Design the insulator for one pole of a 600 V, 200 A meter socket; 200,000 a year. Datum: a point on the earthed bridge, x pointing away from the neutral, y up.

Two lugs bolt on at y +34 and -34, 63 mm high, pointing outward and 45 degrees up and down. Each tongue is 33 mm wide and 5 mm thick and ends 8 mm behind its bolt. A rib under it, 4 mm wide and 5 mm deep, lies 9.5 mm ahead of the bolt; the lug's body hangs down from 20.5 mm ahead. M6 bolts come from behind with spacers, shank 10 mm across and 10 mm long, flange 15 mm.

The bridge has M5 threads at x -5 and 8, and notches 4.7 mm wide at x -15.25, from y 19.8 to its edges at 35, above and below. The neutral's side is at x -18, from y -35 to 35, up to 52.5 mm high. A wire that supports the meter starts at x 28.5. Lugs are tightened to 37 N m. Keep 9.5 mm through air, 12.7 mm over surfaces. Joints may run hot.

Hot joints rule out a plastic that softens, so I choose glass-filled polyester, compression moulded. It parts at the foot, with 1 degree of draft and no undercuts.

Two towers carry the lugs. Each tongue drops into a pocket 33.4 mm wide, and its rib into a 4.2 mm slot, so the 37 N m goes into the moulding and not the bolt. Two teeth under the foot, 4.5 x 20 x 3 mm, pass it on to the bridge's notches.

The bolts sit in wells cored from behind, with their live heads high above the bridge. The seats are 9.7 mm thick, 0.3 mm less than the spacers are long, so the plastic is never clamped.

Barriers rise to 76 mm on the neutral's side, 8 mm above the tongues, and wrap round the tongues' corners. The towers are cored to 4.5 mm walls, and the gap between them drops to 30 mm. The floor, 9 mm thick, takes the two M5 screws.

The part in FreeCAD (millimetres):

```python
"""Insulating block."""

import math

import FreeCAD as App
import Part
from FreeCAD import Vector

PLAY = 0.2
SLIT = 0.5
JAW_X, JAW_Y = 73 / 2, 34  # the meter's jaws stand over the lugs' bolts: from the neutral's middle, and above and below the datum
M5_HOLE = 5.5
BLOCK_SIDE, BLOCK_H, BLOCK_R, BLOCK_WALL = 17.5, 67, 3, 4.5  # from the jaws' line to the side next to the neutral
TOWER_W, SEAT_H = 43, 63  # the lugs' seats, high above the earthed bridge
TOWER_NEAR, TOWER_BACK = 19.5, 11.5  # from the jaw bolt; clear of the meter support, and round the tongue's end
BARRIER_X, BARRIER_H = 11.5, 76  # walls between the tongues and the neutral
WAIST_YS, WAIST_H, FLOOR_T = (8, 18), 30, 9  # between the towers, at the inner and the outer side
BLOCK_FILLET = BLOCK_WALL / 2
FIXING_XS = (-5, 8)  # two screws hold a block down
TOOTH_Y, TOOTH_L, TOOTH_H = 20, 20, 3  # two teeth in the bridge take 37 N m from a binding screw
DRAFT = 1  # degrees
SPACER_D = 10
SPACER_L = 10
SPACER_PROUD = 0.3  # the shank is longer than the seat is thick, so that the bolt never clamps plastic
LUG_W = 37
LUG_L = 33
LUG_ANGLE, LUG_X = 45, 39  # leaves a 350 kcmil cable the 5 in of bending space of NEC Table 312.6(A)
TONGUE_END = 8
KEY_X, KEY_W, KEY_H = 9.5, 4, 5  # rib under the tongue
SIDES = (-1, 1)
TOOTH_X = BLOCK_WALL / 2 - BLOCK_SIDE
TEETH = [(TOOTH_X, s * (TOOTH_Y + TOOTH_L / 2)) for s in SIDES]


def symmetric(half):
    """Adds the mirror image across the x axis to half of a polygon's corners."""
    return half + [Vector(p.x, -p.y, 0) for p in reversed(half)]


def rectangle(x, width, length):
    """Starts at x and is centred on the x axis."""
    return symmetric([Vector(x + width, length / 2, 0), Vector(x, length / 2, 0)])


def corners(points):
    """Each corner of a polygon, with the directions of the sides before and after it."""
    return [(p, (p - a).normalize(), (b - p).normalize())
            for a, p, b in zip(points[-1:] + points[:-1], points, points[1:] + points[:1])]


def grown(points, amount):
    """Moves the sides of a counterclockwise polygon outwards."""
    return [p + (u - v) * (amount / u.cross(v).z) for p, u, v in corners(points)]


def outline(points, r, grow, z):
    """A wire round a polygon with corners of radius r, all moved outwards by grow."""
    points = [p + Vector(0, 0, z) for p in grown(points, grow)]
    if not r:
        return Part.makePolygon(points + points[:1])
    arcs = []
    for p, u, v in corners(points):
        radius = r + grow if u.cross(v).z > 0 else r - grow
        half = u.getAngle(v) / 2
        setback = radius * math.tan(half)
        middle = p + (v - u).normalize() * (radius / math.cos(half) - radius)
        arcs.append((p - u * setback, middle, p + v * setback))
    edges = []
    for arc, following in zip(arcs, arcs[1:] + arcs[:1]):
        edges += [Part.Arc(*arc).toShape(), Part.makeLine(arc[2], following[0])]
    return Part.Wire(edges)


def drafted(points, r, floor, height, draft=DRAFT):
    """A prism that narrows away from its floor, or widens if the draft is negative."""
    grow = -abs(height) * math.tan(math.radians(draft))
    return Part.makeLoft([outline(points, r, 0, floor), outline(points, r, grow, floor + height)], True, True)


def fillet_level(shape, z, r):
    """Rounds the edges that lie at height z."""
    return shape.makeFillet(r, [e for e in shape.Edges if abs(e.CenterOfMass.z - z) < 1e-3])


def block_plan():
    """About the line of the jaws. The lugs' channels hang beside its two slanted faces."""
    seat = App.Placement(Vector(0, JAW_Y, 0), App.Rotation(Vector(0, 0, 1), LUG_ANGLE))
    face = LUG_X - LUG_W / 2
    near, far, back = [seat.multVec(Vector(x, y, 0))
                       for x, y in ((face, -TOWER_NEAR), (face, TOWER_W / 2), (-TOWER_BACK, TOWER_W / 2))]
    side = Vector(-BLOCK_SIDE, back.y + (back.x + BLOCK_SIDE) / math.tan(math.radians(LUG_ANGLE)), 0)
    return symmetric([near, far, back, side])


def block_waist(grow=0):
    """The gap between the two towers."""
    inner, outer = [Vector(x, y + grow, 0) for x, y in zip((-BLOCK_SIDE, block_plan()[0].x), WAIST_YS)]
    return symmetric([outer, inner])


def waist_side(grow):
    """The part of the waist's side that lies within the outer walls."""
    outer, inner = block_waist(grow)[:2]
    slope = (outer.y - inner.y) / (outer.x - inner.x)
    return [Vector(x, inner.y + slope * (x - inner.x), 0) for x in (outer.x - BLOCK_WALL, inner.x + BLOCK_WALL)]


def tower_well():
    """The well in the tower on the +y side."""
    near, far, back = block_plan()[:3]
    side = Vector(-BLOCK_SIDE, back.y - (back.x + BLOCK_SIDE) * math.tan(math.radians(LUG_ANGLE)), 0)
    outer, inner = waist_side(BLOCK_WALL)
    return grown(symmetric([near, far, side]), -BLOCK_WALL)[:3] + [inner, outer]


def block_hollows():
    """What is cored from behind: the bolt wells and the holes."""
    height = SEAT_H - SPACER_L + SPACER_PROUD
    well = fillet_level(drafted(tower_well(), BLOCK_WALL, 0, height), height, BLOCK_FILLET)
    hollows = [well.mirror(Vector(0, 0, 0), Vector(0, 1, 0))]
    for places, d, h in (([(x, 0, FLOOR_T) for x in FIXING_XS], M5_HOLE, FLOOR_T),
                         ([(0, s * JAW_Y, SEAT_H) for s in SIDES], SPACER_D + PLAY, SPACER_L)):
        for x, y, z in places:
            hollows.append(Part.makeCone(d / 2 + h * math.tan(math.radians(DRAFT)), d / 2, h, Vector(x, y, z - h)))
    return well.multiFuse(hollows).removeSplitter()


def block_recess(points, floor, r=BLOCK_FILLET, corner_r=0):
    """What is cored from the front, with draft and a radius round its floor."""
    return fillet_level(drafted(points, corner_r, floor, BARRIER_H, -DRAFT), floor, r)


block = drafted(block_plan(), BLOCK_R, 0, BARRIER_H)
block = block.cut(block_hollows())
top = rectangle(-BARRIER_X, 2 * JAW_X, 4 * JAW_Y)  # leaves the barriers standing
for points, floor, corner_r in ((top, BLOCK_H, 0),
                                (block_waist(SLIT), WAIST_H, 0),
                                (symmetric(waist_side(-SLIT)), FLOOR_T, BLOCK_WALL)):
    block = block.cut(block_recess(points, floor, corner_r=corner_r))
for x, width, floor in ((-TONGUE_END - PLAY, LUG_X, SEAT_H),
                        (KEY_X - (KEY_W + PLAY) / 2, KEY_W + PLAY, SEAT_H - KEY_H - PLAY)):
    # pocket and key slot take the torque on the lug
    recess = block_recess(rectangle(x, width, LUG_L + 2 * PLAY), floor, PLAY)
    for s in SIDES:
        turned = recess.rotated(Vector(0, 0, 0), Vector(0, 0, 1), s * LUG_ANGLE)
        block = block.cut(turned.translated(Vector(0, s * JAW_Y, 0)))
tooth = drafted(rectangle(-BLOCK_WALL / 2, BLOCK_WALL, TOOTH_L), BLOCK_R / 2, 0, -TOOTH_H)
block = block.multiFuse([tooth.translated(Vector(x, y, 0)) for x, y in TEETH]).removeSplitter()

result = block
Part.show(result)
```
